Inside a small robot actuator, this hub joins the motor's magnet ring to the first gear and runs on two ball bearings.

Datum: the front face of the magnet ring, depths rearward. The ring has a 29 mm bore, is 19 mm long and is bonded on from the rear. The bearings are 8 × 16 × 5 mm, at 3.5 to 8.5 and 13.5 to 18.5 mm; their outer rings turn with the hub. The sun gear has a 16 mm shank that reaches to 3.2 mm depth and is pressed in. A 2 mm cross pin keys it at 1.3 mm depth. An encoder disc, 19 mm bore and 34 outside, sits against the ring's rear end at 19 mm and must run true.

The fixed ring gear begins 3 mm ahead of the datum. Peak torque is 1.4 N m and speed 6,900 rpm. The joint feels this inertia 1,296 times over, so keep it light. Yearly need: 1,400.

Magnets, gear, bearings and encoder must all share one axis, so this is a turned part. I choose 6061 aluminium because its inertia is multiplied so heavily at the joint.

One bore size, 15.98 mm, serves both bearings and the gear's shank. A land 5 mm long and 1 mm high separates the bearings and sets their depths. The outside is 28.97 mm, which leaves the magnet ring a thin gap for adhesive. A rim 1 mm thick in front stops the ring and stays 2 mm clear of the ring gear. At the rear a spigot 1 mm long centres the encoder disc.

Eight 2.9 mm holes run through the hub from front to rear and leave 1.8 mm of wall on each side. The pin's hole lies between two of them, and the magnet ring covers it, so the pin can't fly out. At peak the pin alone would carry 1.4 / 0.008 = 175 N, or 56 MPa in shear.

The model, in FreeCAD:

```python
"""Small rotor hub. The brief's datum, the magnet ring's front face, lies at z = -25; rearward is -z."""

import FreeCAD as App
import Part
from FreeCAD import Vector
from math import cos, radians, sin

BEARING_FIT = (0.008, 0.016)  # interference in a ball bearing's bore (k5) and round it (N7)
LEAD_IN = 0.5


class Actuator:
    """One actuator size. Its axis is z, the link that it drives lies on z = 0, depths count from there."""

    def __init__(self, stack_top, stack, rotor_bore, rotor_bearing, dowel):
        self.stack_top = stack_top
        self.stack = stack
        self.rotor_bore = rotor_bore
        self.rotor_bearing = rotor_bearing  # bore, outside, width
        self.dowel = dowel


SMALL = Actuator(stack_top=25, stack=19, rotor_bore=29, rotor_bearing=(8, 16, 5), dowel=2)
DISC_SPIGOT = 1  # of the rotor hub, in the encoder disc
Z = Vector(0, 0, 1)
FAR = 400  # deep enough to pass through any piece


def polar(r, angle):
    return r * cos(radians(angle)), r * sin(radians(angle))


def lathe(*points):
    """Revolves (radius, z) about the z axis."""
    corners = [Vector(r, 0, z) for r, z in points]
    section = Part.Face(Part.makePolygon(corners + corners[:1]))
    return section.revolve(Vector(0, 0, 0), Z, 360)


def drill(shape, points, way, d, depth=FAR):
    return shape.cut([Part.makeCylinder(d / 2, depth, p, way) for p in points])


def stack_end(a):
    return a.stack_top + a.stack


def rotor_bearings(a):
    """Heights at which the rotor's two bearings stand."""
    return -a.stack_top - 3.5 - a.rotor_bearing[2], -stack_end(a) + 0.5


def hub_top(a):
    return -a.stack_top + 1


def hub_rear(a):
    return -stack_end(a) - DISC_SPIGOT


def hub_outside(a):
    """From the rear: the encoder disc's spigot; the magnet ring stops on the rim."""
    r, spigot = a.rotor_bore / 2 - 0.015, rotor_target_d(a) / 2 - 0.015
    return (
        (spigot - 0.3, hub_rear(a)), (spigot, hub_rear(a) + 0.3), (spigot, -stack_end(a)),
        (r - LEAD_IN, -stack_end(a)), (r, LEAD_IN - stack_end(a)), (r, -a.stack_top), (r + 1, -a.stack_top), (r + 1, hub_top(a)))


def hub_bore(a):
    """From the front: sun gear and first bearing, the land between the bearings, second bearing."""
    r, (first, second) = (a.rotor_bearing[1] - BEARING_FIT[1]) / 2, rotor_bearings(a)
    second += a.rotor_bearing[2]
    return (
        (r + 0.3, hub_top(a)), (r, hub_top(a) - 0.3), (r, first), (r - 1, first),
        (r - 1, second), (r, second), (r, hub_rear(a) + 0.3), (r + 0.3, hub_rear(a)))


def sun_pin(a):
    """The inner end of the small dowel that keys the sun gear; it lies in a spoke, and the magnet ring covers it."""
    return Vector(*polar(a.rotor_bearing[1] / 2 - 1.8, 22.5), -a.stack_top - 1.3), Vector(*polar(1, 22.5), 0)


def hub(a):
    part = lathe(*hub_outside(a), *hub_bore(a))
    r, d = (a.rotor_bore + a.rotor_bearing[1]) / 4, round((a.rotor_bore - a.rotor_bearing[1]) / 2 - 3.6, 1)
    part = drill(part, [Vector(*polar(r, t), hub_top(a)) for t in range(0, 360, 45)], -Z, d)
    origin, way = sun_pin(a)
    return drill(part, [origin], way, a.dowel)  # reamed H7


def rotor_target_d(a):
    return a.rotor_bearing[1] + 3


def make_small_rotor_hub():
    return hub(SMALL)


result = make_small_rotor_hub()
Part.show(result)
```
